One of two girders of a gantry bridge, it is welded between two end trucks 1,900 mm apart and carries a trolley rail along its underside, screwed to an 8 mm pad that is welded there, with up to 760 N in mid-span. Taking the front truck's face, the underside and the rail's centre line as datum, it also holds the trolley's belt drive: an idler on an M12 axle, with a 30 mm sleeve, 90 mm back, and a worm reducer 1,780 mm back, both axes level, square to the rail and 48.4 mm up. The belt runs 68 mm inside the rail's line and pulls with up to 1.1 kN; the reducer sits on the outer side, with four M8 threads at 60 x 60 mm round a 40 mm hollow end and a 25 mm shaft that crosses to the belt, and 40 girders are needed a year.

The girder must stay straight under the trolley and hold two axes in line with the belt. A 100 x 60 x 5 mm tube of S235, set on edge, sags 0.29 mm under 760 N even with hinged ends, at 10 MPa. It is sawn square to 1,900 mm and drilled before welding.

The idler's axle passes a 13 mm hole in the outer wall. The inner wall has a 30.5 mm hole, so the sleeve reaches through and bears on the outer wall; tightening the axle then doesn't squeeze the tube.

For the reducer, a 45 mm hole through both walls clears the hollow end and the shaft. Four 9 mm holes in the outer wall take its screws, and 15 mm holes opposite let screws and key in through the tube. With the axis near mid-height, all of these stay on the flat of the walls, clear of the 10 mm corners.

CAD program (CadQuery, mm):

```python
"""Drive girder. The right girder also carries the trolley's idler and reducer.
X = 0 is the rail's centre line, with the outer side toward +X. Y = 0 lies 50 ahead of the front truck's face, and Z = 0 at mid-height, 50 above the underside."""

import math
import cadquery as cq


def box(w, h, wall):
    return {"type": "box", "w": w, "h": h, "wall": wall, "r": 2 * wall}


def rect(w, h):
    return {"type": "rect", "w": w, "h": h}


FRAME_H = 2850
DEPTH = 2000
GUIDE_25, GUIDE_20 = (23, 22, 6, 11, 9, 48, 84, 40, 35, 35), (20, 17.5, 5, 9.5, 8.5, 44, 78, 30, 36, 32)
RAIL_PAD = rect(40, 12)
TRUCK_PAD = rect(50, 10)
SKIM = 2
RAIL_Z = FRAME_H + RAIL_PAD["h"] - SKIM
TRUCK_Y = -10
BLOCK_Z = RAIL_Z + GUIDE_25[7]
BRIDGE_Z = BLOCK_Z + TRUCK_PAD["h"] - SKIM
GIRDER = box(100, 60, 5)
GIRDER_Y = TRUCK_Y + 60
GIRDER_Z = BRIDGE_Z + 50
BELT_T = 2.2
BELT_PITCH = 8
Y_TEETH = 40
Y_TIP = round(BELT_PITCH * Y_TEETH / math.tau - 0.7, 1)
AXLE_HOLE = 13
WORM_50 = (50, 60, 85, 60, 95)
Y_IDLER_Y = 140
Y_DRIVE_Y = 1830
Y_SEAT_H = 32
TROLLEY_Z = BLOCK_Z - GUIDE_20[7]
TROLLEY_TOP = TROLLEY_Z + SKIM
Y_DRIVE_Z = TROLLEY_TOP + Y_SEAT_H + BELT_T + Y_TIP


def make_girder():
    s = GIRDER
    length = DEPTH - 2 * GIRDER_Y
    plane = cq.Workplane("ZX", origin=(0, GIRDER_Y, 0))
    outer = plane.rect(s["w"], s["h"]).extrude(length).edges("|Y").fillet(s["r"])
    inner = (
        plane.rect(s["w"] - 2 * s["wall"], s["h"] - 2 * s["wall"])
        .extrude(length)
        .edges("|Y")
        .fillet(s["r"] - s["wall"])
    )
    return outer.cut(inner)


z = Y_DRIVE_Z - GIRDER_Z
idler_outer = cq.Workplane("YZ", origin=(30, Y_IDLER_Y, z))
idler_inner = cq.Workplane("YZ", origin=(-30, Y_IDLER_Y, z))
drive_outer = cq.Workplane("YZ", origin=(30, Y_DRIVE_Y, z))
drive_inner = cq.Workplane("YZ", origin=(-30, Y_DRIVE_Y, z))

result = (
    make_girder()
    .cut(idler_outer.circle(AXLE_HOLE / 2).extrude(-6))
    .cut(idler_inner.circle(30.5 / 2).extrude(6))      # the idler's sleeve reaches the far wall
    .cut(drive_outer.circle(45 / 2).extrude(-60))
    .cut(drive_outer.rarray(WORM_50[3], WORM_50[3], 2, 2).circle(9 / 2).extrude(-6))
    .cut(drive_inner.rarray(WORM_50[3], WORM_50[3], 2, 2).circle(15 / 2).extrude(6))      # for the key
)
```
